Traps the collar of a turning draw nut in the rear of a chuck's plunger and passes its pull on. Make 600 a year. Datum: the front face, seated on the plunger's socket floor; depths run rearward.

- Socket: 106 diameter, 15 deep; nothing may stand out behind it.
- Six M8 threads in the plunger, on 88, at 45, 90 and 135 degrees from the jaw line and opposite. M8 x 20 screws should enter about 14.
- Draw nut: collar 71.8 x 4.9 from the datum, barrel 65.8 through the middle, with notches round it at 9.5 deep.
- It must also hold a 4 mm ball and spring that press into those notches.
- Two hooks, 29 wide, come 9 deep along the jaw line.
- 23.2 kN rearward pull; grease, 5,000 rpm.

This ring takes 23.2 kN in bending between collar and screws, so I turn it from quenched and tempered 42CrMo4 hollow bar.

- It is 105.8 mm across and 14.5 mm thick, 0.5 mm below the socket's rim.
- A recess, 72 mm by 5 mm, holds the collar with 0.1 mm of end play. The bore behind it is 66 mm.
- A gap 38 mm wide and 10 mm deep runs across the front for the hooks. It leaves 1 mm beyond their tips and a bridge 4.5 mm thick, and it costs over a third of the collar's seat. The alternative is a longer plunger.
- The screws sit clear of the gap, each carrying 23.2 / 6 = 3.9 kN. Their heads sink 8.5 mm, which leaves 6 mm under them.
- The detent hole is radial, midway between two screws. It is tapped M5 from the rim, so a set screw can load the spring; the socket wall then keeps the screw in.

The model, in OpenSCAD:

```openscad
// Plunger nut. Origin: the middle of the front face.

$fn = 180;
eps = 0.01;

FREE_PLAY = 0.2;
LEAD_IN = 1;
CORE = 4.2;   // M5
CLEAR = 9;    // M8
CBORE = 14;   // M8
SOCKET_D = 106;
NUT_T = 14.5;
GAP_W = 38;
GAP_DEPTH = 10;
NUT_PCD = 88;
NUT_ANGLES = [45, 90, 135, 225, 270, 315];
NUT_SINK = 8.5;
DETENT_M = 5;
DETENT_Z = -9.5;
DETENT_ANGLE = 67.5;
DETENT_THREAD = 9;
DRAW_D = 66;
COLLAR_D = 72;
COLLAR_T = 5;

NUT_R = (SOCKET_D - FREE_PLAY) / 2;

module circle_of(pcd, angles) {
    for (a = angles)
        rotate(a) translate([pcd / 2, 0, 0]) children();
}

module from_rear(z) {
    translate([0, 0, z]) rotate([180, 0, 0]) children();
}

// A stepped hole down from the origin, wide to the depth of sink.
module counterbore_hole(d, cbore_d, sink, depth) {
    translate([0, 0, -depth]) cylinder(d = d, h = depth);
    translate([0, 0, -sink]) cylinder(d = cbore_d, h = sink + eps);
}

// A place on the plunger nut's detent hole, z outward.
module detent(radius) {
    rotate(DETENT_ANGLE)
        translate([radius, 0, DETENT_Z])
            rotate([0, 90, 0]) children();
}

module blank() {
    rotate_extrude()
        polygon([
            [0, -NUT_T],
            [NUT_R - LEAD_IN, -NUT_T],
            [NUT_R, -NUT_T + LEAD_IN],
            [NUT_R, -LEAD_IN],
            [NUT_R - LEAD_IN, 0],
            [0, 0]
        ]);
}

module nut() {
    difference() {
        blank();
        counterbore_hole(DRAW_D, COLLAR_D, COLLAR_T, NUT_T + eps);
        // clears the hooks
        translate([-SOCKET_D / 2, -GAP_W / 2, -GAP_DEPTH])
            cube([SOCKET_D, GAP_W, GAP_DEPTH + eps]);
        from_rear(-NUT_T)
            circle_of(NUT_PCD, NUT_ANGLES)
                counterbore_hole(CLEAR, CBORE, NUT_SINK, NUT_T + eps);
        detent(NUT_R)
            counterbore_hole(CORE, DETENT_M, DETENT_THREAD, SOCKET_D / 2);
    }
}

nut();
```
